Fruit bins need a post in each inside corner, to hold the ends of the wall boards. Four a bin and three bins a year make twelve.

Take the inside corner at floor level as datum. The two walls meet at a right angle and are 474 mm high, in three courses of boards 20 mm thick. A board across the top rests on the post's end. The boards are nailed from outside with 65 mm nails, 30 mm from the corner, and no point may come through where the fruit lies. The nails of the two walls are at different heights.

A full bin holds 340 kg of fruit, which pushes the walls outward. Pickers also reach into the corners, so they should be easy to empty and kind to the fruit. The bin stands outdoors all season.

A square post would leave an edge standing out into the fruit. A triangular one fills the corner and shows the fruit a single sloping face, so I rip pine to a right-angled triangle and saw it to length.

The nails set the size. Past the 20 mm board, a nail goes 45 mm into the post. With 90 mm sides, the wood is 60 mm deep at 30 mm from the corner, so the point stops 15 mm short of the sloping face, measured along the nail. With 70 mm sides there would be only 40 mm, and the point would come out among the fruit.

The length is 474 mm, the full height of the walls. Every course then has wood behind it, and the top board lies flat on the post's end. It is painted like the rest of the bin. Pine takes nails without drilling and is cheap to replace when a corner gets broken.

CAD program (build123d, mm):

```python
"""Bin post."""

import math
from build123d import *

BOARD_GAP = 4
BOARD_H = 140
MID_BOARD_H = 186
BIN_POST = 90


def sin(a):
    return math.sin(math.radians(a))


def tan(a):
    return math.tan(math.radians(a))


def rounded(points, radii):
    """The flat face through points, each corner rounded to its radius."""
    ends = []
    for a, p, b, r in zip([points[-1], *points], points, [*points[1:], points[0]], radii):
        u, v = (a - p).normalized(), (b - p).normalized()
        half = u.get_angle(v) / 2
        ends.append((p + u * (r / tan(half)), p + (u + v).normalized() * (r / sin(half) - r), p + v * (r / tan(half))) if r else (p, None, p))
    edges = [Edge.make_three_point_arc(*corner) for corner in ends if corner[1] is not None]
    edges += [Edge.make_line(a[2], b[0]) for a, b in zip(ends, [*ends[1:], ends[0]]) if (a[2] - b[0]).length > 1e-6]
    return Face(Wire(edges))


def shape_of(points, r=0):
    return rounded([Vector(p[0], p[1]) for p in points], [p[2] if len(p) > 2 else r for p in points])


def outline(points, r=0, mode=Mode.ADD):
    """Sketches a polygon; a third number rounds that corner, r the others."""
    add(shape_of(points, r), mode=mode)


BIN_WALL_H = 2 * (BOARD_H + BOARD_GAP) + MID_BOARD_H

with BuildPart() as post:
    with BuildSketch():
        outline([(0, 0), (BIN_POST, 0), (0, BIN_POST)])
    extrude(amount=BIN_WALL_H)

result = post.part
```
